The encoder cover of a servo motor is open at the back for wiring, and a lid must close it and grip the cable. Datum: the cover's rear end, z = 0, positive outward; x and y from the motor's axis.

- Cover: about 40 mm square, with a pocket 1.5 mm deep. Flutes of 9 mm radius round the corners (-20, 20) and (20, -20) let a key reach the motor's screws and must stay free. A cable boss, 20 mm wide, reaches x = -28.
- Cable: 7 mm, leaving along -x at z = -4.8 in a rubber bushing with an 8.7 mm neck. The boss holds its lower half.
- Gasket: 1 mm thick, in a rebate 0.8 mm deep. The joint runs at z = -4.8 round the cable, then up a ramp to z = -1.5 by x = -12. It surrounds the wiring opening, which runs from x = -26.2 to x = -4 and is 16.4 mm wide, but only 8.6 mm between the 5 mm posts of the two screws beside the cable; there the gasket passes inside the screws.
- Tapping screws, 2.2 mm, at (-21.8, ±6.8) and (11.5, 0).
- The cover's own screws at (11.5, 15.5) and (-11.5, -15.5) must stay reachable.
- Splashes, warm housing; 6,000 a year.

The lid seals and clamps in one move. It is moulded in glass-filled PBT, parted under its plate.

A skirt with 1.8 mm walls reaches down to the cable's middle and follows the ramp, so it presses the gasket to 0.8 mm along the whole joint. Where the cable leaves, a half-round of 8.4 mm closes on the 8.7 mm neck and squeezes it by 0.3 mm.

Two of the three screws stand beside the cable, where the clamping force is needed. The third holds the far side. Their heads sink into counterbores.

The plate is 1.5 mm thick, and 2 mm over the cable end. Two corners are cut away round the cover's screws, so these can be reached with the lid on. On the side away from the cable a rim, 1.2 mm deep, drops into the cover's pocket with 0.2 mm of play and places the lid before the screws go in.

The part in build123d (millimetres):

```python
"""Encoder lid."""

from math import radians, tan
from build123d import *

MOULD_DRAFT = 0.5
CLEAR = {2: 2.3, 2.2: 2.5, 2.5: 2.9, 3: 3.4, 4: 4.5}  # clearance holes, by screw
FRAME = 40
FRAME_R = 1.5
FLUTE_R = 9
COVER_L = 38.5
COVER_GROW = 0.2
COVER_WALL = 2
COVER_POCKET = 1.5
COVER_SEAT_Z = COVER_L - COVER_POCKET
COVER_INNER = FRAME / 2 + COVER_GROW - COVER_L * tan(radians(MOULD_DRAFT)) - COVER_WALL
COVER_SCREW_AT = (11.5, 15.5)
COVER_RECESS_D = 6.6
RECESS_WALL = 1.3
PILLAR_Z = 25
SEAL_RAMP_L = 6
BOSS_OUT = 28
BOSS_H = 20
BOSS_WALL = 1.8
BOSS_R = 0.6
CABLE_Z = 33.7
CRADLE_D = 8.4
WIRING_OPENING = -4
LID_T, LID_INSET, LID_RIM_T, LID_RIM_L, LID_PLAY = 1.5, 1, 1.2, 1.2, 0.2
LID_STEP, LID_STEP_AT = 0.5, -17
CLAMP_L = COVER_L - CABLE_Z
FOOT_OUT, FOOT_H, FOOT_L = 27.3, 4.5, 3
LID_SCREW = 2.2
LID_POST_D = 5
LID_HEAD_D = 4.6
LID_HEAD_L = 1.9
CLAMP_SCREWS, FAR_SCREW, LID_BOSS_D = [(-21.8, 6.8), (-21.8, -6.8)], (11.5, 0), 7


def lean(length, draft=MOULD_DRAFT):
    return length * tan(radians(draft))


LID_HOLES = [*CLAMP_SCREWS, FAR_SCREW]
UP = (Align.CENTER, Align.CENTER, Align.MIN)


def frame_outline(grow=0.0, z=0.0):
    """The motor's section: a square with a key flute at two corners, larger all round by grow."""
    with BuildSketch(Plane.XY.offset(z)) as outline:
        RectangleRounded(FRAME + 2 * grow, FRAME + 2 * grow, max(FRAME_R + grow, 0.5))
        with Locations((-FRAME / 2, FRAME / 2), (FRAME / 2, -FRAME / 2)):
            Circle(FLUTE_R - grow, mode=Mode.SUBTRACT)
    return outline.sketch


def screw_corners(radius):
    """The two corners of the cover that hold its screws, out to that radius round them."""
    with BuildSketch() as corners:
        with Locations([Rot(0, 0, turn) * Pos(COVER_SCREW_AT[0] - radius, COVER_SCREW_AT[1] - radius) for turn in (0, 180)]):
            RectangleRounded(FRAME / 2, FRAME / 2, radius, align=Align.MIN)
    return corners.sketch


def lid_pocket(inset=0.0):
    """The shallow pocket in the cover's rear that the lid's rim goes into."""
    with BuildSketch() as pocket:
        add(frame_outline(COVER_GROW - lean(COVER_L) - COVER_WALL - inset))
        add(screw_corners(COVER_RECESS_D / 2 + RECESS_WALL + inset), mode=Mode.SUBTRACT)
    return pocket.sketch


def cable_room(inner_end):
    """Inside the cable boss, between its two screw posts."""
    with BuildSketch() as room:
        with Locations((BOSS_WALL - BOSS_OUT, 0)):
            Rectangle(inner_end + BOSS_OUT - BOSS_WALL, BOSS_H - 2 * BOSS_WALL, align=(Align.MIN, Align.CENTER))
        for x, y in CLAMP_SCREWS:
            SlotCenterPoint((x, 1.5 * y), (x, y), LID_POST_D, mode=Mode.SUBTRACT)
    return room.sketch


def under_seal(lift=0.0):
    """What lies under the lid's joint, which runs from the cable's middle up a ramp to the floor of the pocket."""
    low, high = CABLE_Z + lift, COVER_SEAT_Z + lift
    with BuildPart() as block:
        with BuildSketch(Plane.XZ):
            Polygon((-2 * BOSS_OUT, PILLAR_Z), (FRAME, PILLAR_Z), (FRAME, high), (SEAL_RAMP_L - COVER_INNER, high), (-COVER_INNER, low), (-2 * BOSS_OUT, low), align=None)
        extrude(amount=2 * FRAME, both=True)
    return block.part


def cradle():
    with BuildPart() as hole:
        with Locations(Location((-BOSS_OUT, 0, CABLE_Z), (0, 90, 0))):
            Cylinder(CRADLE_D / 2, 3 * BOSS_WALL)
    return hole.part


side, foot_top = FRAME / 2 + COVER_GROW, LID_PLAY - BOSS_H / 2
with BuildPart() as lid:
    # The clamp's skirt presses on the cable's bushing and on the gasket
    with BuildSketch() as clamp:
        with Locations((-BOSS_OUT, 0)):
            RectangleRounded(BOSS_OUT + WIRING_OPENING + BOSS_WALL, BOSS_H, BOSS_R, align=(Align.MIN, Align.CENTER))
    extrude(amount=-CLAMP_L, taper=MOULD_DRAFT)
    extrude(cable_room(WIRING_OPENING), -CLAMP_L, taper=-MOULD_DRAFT, mode=Mode.SUBTRACT)
    with Locations((0, 0, -COVER_L)):
        add([under_seal(), cradle()], mode=Mode.SUBTRACT)
    with Locations([(x, y, -COVER_POCKET) for x, y in CLAMP_SCREWS]):
        Cylinder(LID_HEAD_D / 2 + 0.7, COVER_POCKET, align=UP)
    with BuildSketch():
        with Locations((-FOOT_OUT, foot_top)):
            Rectangle(FOOT_OUT - side, FOOT_H, align=(Align.MIN, Align.MAX))
        with Locations((BOSS_WALL - FOOT_OUT, foot_top)):
            Rectangle(FOOT_OUT, FOOT_H - BOSS_WALL, align=(Align.MIN, Align.MAX), mode=Mode.SUBTRACT)
    extrude(amount=-FOOT_L)
    with BuildSketch() as plate:
        add(frame_outline(-LID_INSET))
        add(screw_corners(COVER_RECESS_D / 2 + LID_PLAY), mode=Mode.SUBTRACT)
        add(clamp.sketch)
        with Locations((-FOOT_OUT, foot_top)):
            Rectangle(FOOT_OUT - COVER_INNER, FOOT_H, align=(Align.MIN, Align.MAX))
    extrude(amount=LID_T)
    # Over the cable the lid stands a step higher
    with BuildSketch(Plane.XY.offset(LID_T)):
        add(plate.sketch)
        with Locations((LID_STEP_AT, 0)):
            Rectangle(FRAME, FRAME, align=(Align.MAX, Align.CENTER), mode=Mode.INTERSECT)
    extrude(amount=LID_STEP)
    # Rim, boss and screw holes
    with BuildSketch():
        add(lid_pocket(LID_PLAY))
        add(lid_pocket(LID_PLAY + LID_RIM_T), mode=Mode.SUBTRACT)
        split(bisect_by=Plane.YZ.offset(WIRING_OPENING))
    extrude(amount=-LID_RIM_L)
    with Locations((*FAR_SCREW, -COVER_POCKET)):
        Cylinder(LID_BOSS_D / 2, COVER_POCKET, align=UP)
    with Locations([(x, y, LID_T + LID_STEP) for x, y in LID_HOLES]):
        CounterBoreHole(CLEAR[LID_SCREW] / 2, LID_HEAD_D / 2, LID_HEAD_L + LID_STEP)

result = lid.part
```
